- Bridges the two side plates of a robot's gripper at the front, and takes the pull of the screw that closes the fingers.
- Datum: the screw's axis and its front shoulder.
- Side plates: inner faces 14.6 mm from the axis. Each has two M3 countersunk screws, 6 mm ahead of the shoulder and 7.5 mm to each side of the axis.
- Between shoulder and palm sits a thrust bearing, 6 × 14 × 5 mm. The screw goes on as a 6 mm journal, 12 mm long.
- Thrust: 1,700 N forward, 1,950 at peak.
- With the gripper shut, the finger links slant in toward the fingertips: 12 mm ahead of the shoulder they come within 13.2 mm of the axis on both sides, and farther ahead they come closer. Between the links, the fingers stay 27 mm ahead of the shoulder.
- Exposed to rain and dirt. 40 a year.

This is a short beam between two plates, loaded in its middle. I mill it from 6061 as a plain block of 12 × 24 × 29.2 mm. The height of 24 mm leaves 1.2 mm to the links on each side, and the length sets the distance between the plates.

The thrust bearing sits in a 14.1 mm pocket, 5 mm deep, so it takes up no length of its own. A 6.1 mm hole behind it lets the journal through. That leaves 7 mm of metal to carry the thrust. Counting only this layer, 1,950 × 29.2/4 = 14,200 N mm on 146 mm³ gives 97 MPa, against a yield of about 275.

Each end has two M3 threads, 8 mm deep, which pass outside the bearing's pocket. The four screws share the thrust, under 500 N each.

CAD program (CadQuery, mm):

```python
"""Palm. x points forward along the screw's axis, whose front shoulder lies at x = 187; z points from one side plate to the other."""

import cadquery as cq

PITCH = {2: 0.4, 2.5: 0.45, 3: 0.5, 4: 0.7, 5: 0.8, 6: 1, 8: 1.25, 10: 1.5}
CHEEK_Z = 14.6
PALM = (187, 199, 12)
THRUST_BEARING = (6, 14, 5)


def tap(size, depth):
    """Blind threads of that depth, with the core hole and drill point under them."""
    core, bottom = size - PITCH[size], -depth - 2 * PITCH[size]
    core = round(core, 1) if size != 2.5 else core
    return (
        cq.Workplane("XZ")
        .polyline([
            (0, 0),
            (size / 2, 0),
            (size / 2, -depth),
            (core / 2, -depth),
            (core / 2, bottom),
            (0, bottom - 0.3 * core),
        ])
        .close()
        .revolve(360, (0, 0), (0, 1))
    )


PALM_SCREWS = [(sum(PALM[:2]) / 2, y) for y in (-7.5, 7.5)]

x0, x1, half = PALM
palm = (
    cq.Workplane("XY", origin=((x0 + x1) / 2, 0, 0))
    .box(x1 - x0, 2 * half, 2 * CHEEK_Z)
    .edges("|Z")
    .fillet(2)
    .faces("<X")
    .workplane(origin=(x0, 0, 0))
    .cboreHole(THRUST_BEARING[0] + 0.1, THRUST_BEARING[1] + 0.1, THRUST_BEARING[2])
)
for x, y in PALM_SCREWS:
    hole = tap(3, 8).translate((x, y, CHEEK_Z))
    palm = palm.cut(hole).cut(hole.mirror("XY"))

result = palm
```
